You are designing the frame of a small gripper. It hangs on the horn of the wrist's roll servo and carries everything else. Datum: the roll axis, and forward from the horn's face.

The horn is 24 mm across with M3 threads on a 14 mm circle; its central screw must stay reachable from the front. The gripper's servo hangs below the plate with its ears against the underside, 14 mm below the axis. Its shaft points up, 21 mm forward and 12.5 mm to the right. The case, 40.4 x 20 mm, lies across, its middle 2.5 mm to the right. Ear holes are at 49.5 x 10 mm.

Two M3 pivot screws pass through, 13 mm forward and 33.5 mm to each side. If the claw jams on the bench, 14 N acts up or down, 104 mm forward. Keep within 85 mm of width. 1,000 a year.

The load bends the plate where the servo's window has taken most of it away, so the metal is kept wide on both sides of it. The piece is 2 mm 5052-H32, laser-cut and bent once.

The plate is 77 mm wide. Beside the 41 x 20.6 mm window and the pivot holes, 29 mm of metal remains. There the jam gives 6 × 14 × 91 / (29 × 2²) = 66 MPa, against a yield of about 190.

The flange rises from the rear edge to the horn. Its foot is 52 mm wide, more than the window's 41, so it holds the plate at both ends of the window. It narrows to 24 mm at the roll axis.

The flange stops 5.5 mm above the axis and uses three of the horn's four threads. A 6.5 mm hole lets the central screw through. The flange's holes are drilled after bending, because the lowest lies close to the bend.

The model, in build123d:

```python
"""Claw plate. The plate lies on z = 0; the flange for the roll horn stands at x = 0.
The roll axis is at z = 14; forward is -x, and right is +y."""

from build123d import *

SHEET = 2  # 5052-H32
BEND_R = 2
CLEAR_M3 = 3.4
SERVO_L = 40.4
SERVO_W = 20
SERVO_MID = 10  # from the output to the middle of the case
EAR_T = 2.5
EAR_PITCH = 49.5
EAR_ROW = 10
HORN_Z = 18.5  # the face of the gripper servo's own horn, above the underside of its ears
HORN_PCD = 14
EAR_HOLES = [(-SERVO_MID + i * EAR_PITCH / 2, j * EAR_ROW / 2) for i in (-1, 1) for j in (-1, 1)]
HORN_HOLES = [(HORN_PCD / 2, 0), (0, HORN_PCD / 2), (-HORN_PCD / 2, 0), (0, -HORN_PCD / 2)]
GEAR_MODULE = 1.25
GEAR_TEETH = 20
GEAR_R = GEAR_MODULE * GEAR_TEETH / 2
CRANK_X = -21
CRANK_Z = 2
LINK_BACK = 8
LINK_OUT = 21
CLAW_PLATE_Z = CRANK_Z - HORN_Z + EAR_T
FLANGE_BASE, FLANGE_HEM = 52, 11  # the flange's foot spans the servo's window and carries the plate at both its ends
FLANGE_W, FLANGE_TOP, CENTRE_HOLE, CLAW_LOBE, CLAW_FRONT = 24, 5.5, 6.5, 5, 14
WINDOW_PLAY = 0.3
LINK_PIVOTS = [(CRANK_X + LINK_BACK, side * (GEAR_R + LINK_OUT)) for side in (1, -1)]


def holes(places, d):
    """Discs for round holes, as a sketch of their own that the caller subtracts or adds."""
    with BuildSketch(mode=Mode.PRIVATE) as pattern:
        with Locations(*places):
            Circle(d / 2)
    return pattern.sketch


def servo_window():
    with BuildSketch(mode=Mode.PRIVATE) as window:
        with Locations((-SERVO_MID, 0)):
            RectangleRounded(SERVO_L + 2 * WINDOW_PLAY, SERVO_W + 2 * WINDOW_PLAY, 1)
        with Locations(*EAR_HOLES):
            Circle(CLEAR_M3 / 2)
    return window.sketch


def folded(points):
    """Section of a bent strip: the points run along one face, and the metal lies to their left."""
    path = [Vector(p) for p in points]
    ways = [(b - a).normalized() for a, b in zip(path, path[1:])]
    left = [Vector(-w.Y, w.X) for w in ways]
    turns = [(a + b) * SHEET / (1 + a.dot(b)) for a, b in zip(left, left[1:])]
    other = [p + shift for p, shift in zip(path, [left[0] * SHEET, *turns, left[-1] * SHEET])]
    with BuildSketch(mode=Mode.PRIVATE) as section:
        Polygon(*path, *other[::-1], align=None)
        for k, (a, b) in enumerate(zip(ways, ways[1:]), 1):
            inner, outer = (other[k], path[k]) if a.cross(b).Z > 0 else (path[k], other[k])
            fillet(section.vertices().sort_by_distance(inner)[0], BEND_R)
            fillet(section.vertices().sort_by_distance(outer)[0], BEND_R + SHEET)
    return section.sketch


neck, axis = -SHEET - BEND_R, -CLAW_PLATE_Z
pivot_x, pivot_y = LINK_PIVOTS[0]
with BuildPart() as plate:
    with BuildSketch() as outline:
        half = [(neck, FLANGE_BASE / 2), (neck - 2, FLANGE_BASE / 2), (pivot_x + CLAW_LOBE, pivot_y + CLAW_LOBE), (pivot_x - CLAW_LOBE, pivot_y + CLAW_LOBE),
                (CRANK_X - CLAW_FRONT, pivot_y - 3)]
        Polygon(*half, *[(x, -y) for x, y in half[::-1]], align=None)
        fillet([v for v in outline.vertices() if abs(v.Y) > FLANGE_BASE / 2 + 1], CLAW_LOBE - 0.5)
        fillet([v for v in outline.vertices() if abs(v.X - neck + 2) < 0.01], 1.5)
        with Locations(Pos(CRANK_X, GEAR_R) * Rot(0, 0, 90)):
            add(servo_window(), mode=Mode.SUBTRACT)
        add(holes(LINK_PIVOTS, CLEAR_M3), mode=Mode.SUBTRACT)
    extrude(outline.sketch, amount=SHEET)
    with BuildSketch(Plane.XZ) as flange:
        add(folded([(neck - 1, 0), (0, 0), (0, axis + FLANGE_TOP)]))
    extrude(flange.sketch, amount=FLANGE_BASE / 2, both=True)
    with BuildSketch(Plane.YZ) as profile:
        half = [(2 * pivot_y, 0), (2 * pivot_y, FLANGE_HEM / 2), (FLANGE_BASE / 2, FLANGE_HEM / 2), (FLANGE_BASE / 2, FLANGE_HEM), (FLANGE_W / 2, axis),
                (FLANGE_W / 2, axis + FLANGE_TOP)]
        Polygon(*half, *[(-y, z) for y, z in half[::-1]], align=None)
        fillet([v for v in profile.vertices() if v.Y > FLANGE_HEM - 1], 2)
    extrude(profile.sketch, amount=CRANK_X - CLAW_FRONT, mode=Mode.INTERSECT)
    with BuildSketch(Plane.YZ) as face:
        with Locations((0, axis)):
            Circle(CENTRE_HOLE / 2)
            add(holes([p for p in HORN_HOLES if p[1] <= 0], CLEAR_M3))
    extrude(face.sketch, amount=-SHEET, mode=Mode.SUBTRACT)

result = plate.part
```
